This is the clear end wall of a draft enclosure round a microbalance, ten a year. It keeps moving air out and lets the operator see in.

The opening is 700 mm wide and 560 mm high. The frame round it has a slot 6.4 mm wide and 8 mm deep on all four sides. At the corners sit solid cubes without slots, flush with the opening's edges. The wall is slid in from above before the top member goes on, and its weight should rest on the two lower cubes.

A cable gland with an M12 thread passes through it, centred 325 mm from the opening's front edge and 30 mm above its lower edge.

Allow for 20 °C of warming in transport.

The wall must be clear, flat and held by its edges alone. I use extruded acrylic sheet, 6 mm thick, which keeps within 0.3 mm and so enters a 6.4 mm slot. Laser cutting gives the outline and the hole in one pass.

The sheet measures 710 × 570 mm, so it laps 5 mm into each slot and leaves 3 mm to the slot's floor. The corners are notched round the cubes. Every notch is 6 mm wide, which leaves 1 mm of play at each side; 710 mm of acrylic grows about 710 × 0.00007 × 20 = 1 mm. The lower notches are 5 mm high, so the sheet stands on the cubes and not in the slot. The upper ones are 7 mm high and leave 2 mm for growth upwards.

The gland's hole is 12.3 mm, 0.3 mm over its M12 thread.

The part in CadQuery (millimetres):

```python
"""Right pane, seen from outside: the origin is the opening's middle on the pane's inner face, x runs to the rear and y up.

GLAND_Y counts from the enclosure's front, 25 mm before the opening's edge; GLAND_Z counts from the room's floor, and the opening's lower edge lies at TOP + 25.
"""

import cadquery as cq

SIDES = (-1, 1)
TOP = 760
CASE_D = 750
CASE_H = 610
MID_Y = CASE_D / 2
BAR = 25
OPEN_D = CASE_D - 2 * BAR
OPEN_H = CASE_H - 2 * BAR
PANE_T = 6
PANE_LAP, PANE_PLAY = 5, 1  # in the slots, with room to grow in the warm
GLAND_Y = 350
GLAND_Z = TOP + 55
GLAND_HOLE = 12.3


def square_of(side, other=None):
    return [(i * side / 2, j * (other or side) / 2) for i in SIDES for j in SIDES]


width = OPEN_D
height = OPEN_H
holes = [(GLAND_Y - MID_Y, GLAND_Z - TOP - CASE_H / 2, GLAND_HOLE)]
upright = True

size, notch = (width + 2 * PANE_LAP, height + 2 * PANE_LAP), 2 * (PANE_LAP + PANE_PLAY)
sheet = (
    cq.Workplane("XY")
    .rect(*size)
    .extrude(PANE_T)
    .pushPoints([(x, y - PANE_PLAY * upright) for x, y in square_of(*size)])
    .rect(notch, notch)
    .cutBlind(PANE_T)
)
for x, y, d in holes:
    sheet = sheet.cut(cq.Workplane("XY").center(x, y).circle(d / 2).extrude(PANE_T))

result = sheet
```
